- The outer head of an indoor display robot: boxy, faceted, painted. It covers a camera and carries two large eye tubes. One is made a year.
- Datum: the underside of the head's floor on the turning axis; y runs to the back.
- Floor: 2.5 mm sheet, corners at (±41.9, −155.1), (±125.1, −82.7), (±125.1, 178.8), (±88.8, 215.1). M3 screws come up through it at (±72, −121), (±115, −83), (±119, 110), (±89, 209).
- Eye tubes: 96 mm across, axes at x ±172, 33 mm up, from y −94 to 235. M4 screws go into them from inside the head at y −70 and 110.
- Lens ring: M32 thread through the nose, 43 mm up. The camera reaches y −146 and 61 mm up.
- Room: 189 mm high at most, from the robot's height limit.
- Load: 100 N down on an eye's front at y −217.

Facets, saddles and bosses in one piece would need a costly mould, or many glued joints. For a single head I print it in PA12 powder. The open underside lets the powder out.

The walls are 2.5 mm and clear the floor by 0.4 mm. The roof stands at 109 mm. Each side is hollowed to a saddle that fits the eye tube, so the tube bears on a surface and not on its screws alone.

With 100 N on an eye's front, 147 mm ahead of the first screw and 180 mm between screws, the front fixing takes 100 × (147 + 180) / 180 = 182 N. A thin wall would flex there. An inner pad, 44 mm high, backs both screws, and a 16 mm column carries the front one down to the floor. The pad starts at y −88, so that it runs into the column and the slanted wall. From y −76 it would miss the column by 0.06 mm, and the load would reach the column only through the 2.5 mm wall.

Eight 16 mm bosses hold M3 inserts in 4 mm holes. Left round, the two at the back would stick out through the slanted corners by 0.9 mm. They are cut flush with the outer faces, which leaves 5 mm beside their holes. The nose has a 32.4 mm hole for the lens ring.

The model, in CadQuery:

```python
"""Head shell."""

import math
import cadquery as cq

SIDES = (1, -1)  # the robot's left (+x), then its right
CLEAR = {3: 3.4, 4: 4.5, 5: 5.5, 6: 6.6, 10: 11}  # clearance holes
NECK_PLATE_T = 6
NECK_PLATE_Z = 605
HEAD_Z = NECK_PLATE_Z + NECK_PLATE_T
HEAD_PLAN = [(43, -158, 694), (128, -84, 677), (128, 180, 677), (90, 218, 677)]
HEAD_ROOF, HEAD_WALL, HEAD_FLOOR_T = (60, -90, 180, 720), 2.5, 2.5
HEAD_COLUMN, HEAD_BOSS, EYE_PAD_H = (115, -83), 8, 44  # a column 13 mm ahead of each eye's front screw
HEAD_SCREWS = [(s * x, y) for s in SIDES for x, y in ((72, -121), HEAD_COLUMN, (119, 110), (89, 209))]
LENS_Z = 654
LENS_THREAD = 32
EYE_X = 172
EYE_Z = 644
EYE_JOINT = -94
TAIL_D = 96
TAIL_END = 235
EYE_SCREW_Y = (-70, 110)
EYE_PAD_X = 119


def head_plan(inset):
    points = [(x, y) for x, y, _ in HEAD_PLAN] + [(-x, y) for x, y, _ in HEAD_PLAN[::-1]]
    plan = cq.Workplane("XY").polyline(points).close()
    return plan.offset2D(-inset, "intersection") if inset else plan


def head_body(inset):
    """The head's facets, each moved inward by inset."""
    nose, brow, nape, back = (cq.Vector(x, y, z - HEAD_Z) for x, y, z in HEAD_PLAN)
    half, front, rear, top = HEAD_ROOF
    ridge, crown = cq.Vector(half, front, top - HEAD_Z), cq.Vector(half, rear, top - HEAD_Z)

    def flip(p):
        return cq.Vector(-p.x, p.y, p.z)

    facets = [(nose, flip(nose), ridge), (back, flip(back), crown)]
    for facet in ((nose, brow, ridge), (brow, nape, ridge), (nape, back, crown)):
        facets += [facet, tuple(map(flip, facet))]
    body = head_plan(inset).extrude(top - HEAD_Z - inset)
    for a, b, c in facets:
        normal = (b - a).cross(c - a).normalized()
        normal = normal * math.copysign(1, normal.z)
        plane = cq.Plane(origin=a - normal * inset, normal=normal)
        body = body.cut(cq.Workplane(plane).rect(2000, 2000).extrude(1000))
    return body


eye = EYE_Z - HEAD_Z
shell = head_body(0).cut(head_body(HEAD_WALL))

# pads behind the eyes' saddles; they run into the columns
pads = (
    cq.Workplane("XY", origin=(0, (HEAD_PLAN[1][1] + HEAD_PLAN[2][1]) / 2 - 3, eye))
    .pushPoints([(s * (EYE_PAD_X + 4), 0) for s in SIDES])
    .box(8, HEAD_PLAN[2][1] - HEAD_PLAN[1][1] + 2, EYE_PAD_H)
)
tails = (
    cq.Workplane("XZ", origin=(0, EYE_JOINT, eye))
    .pushPoints([(s * EYE_X, 0) for s in SIDES])
    .circle(TAIL_D / 2)
    .extrude(-(TAIL_END - EYE_JOINT))
)
shell = shell.union(pads).cut(tails)

floor = cq.Workplane("XY", origin=(0, 0, HEAD_FLOOR_T))
bosses = floor.pushPoints(HEAD_SCREWS).circle(HEAD_BOSS).extrude(10)
columns = (
    floor.pushPoints([(s * HEAD_COLUMN[0], HEAD_COLUMN[1]) for s in SIDES])
    .circle(HEAD_BOSS)
    .extrude(eye + EYE_PAD_H / 2)
)
shell = shell.union(bosses).union(columns)
shell = shell.intersect(head_body(0))  # cuts the pads and the rear bosses flush with the outer faces

inserts = floor.pushPoints(HEAD_SCREWS).circle(4 / 2).extrude(10)  # M3 inserts
eye_screws = (
    cq.Workplane("YZ")
    .pushPoints([(y, eye) for y in EYE_SCREW_Y])
    .circle(CLEAR[4] / 2)
    .extrude(EYE_PAD_X + 12, both=True)
)
lens = (
    cq.Workplane("XZ", origin=(0, HEAD_PLAN[0][1], LENS_Z - HEAD_Z))
    .circle((LENS_THREAD + 0.4) / 2)
    .extrude(-(HEAD_WALL + 1))
)
shell = shell.cut(inserts).cut(eye_screws).cut(lens)

result = shell
```
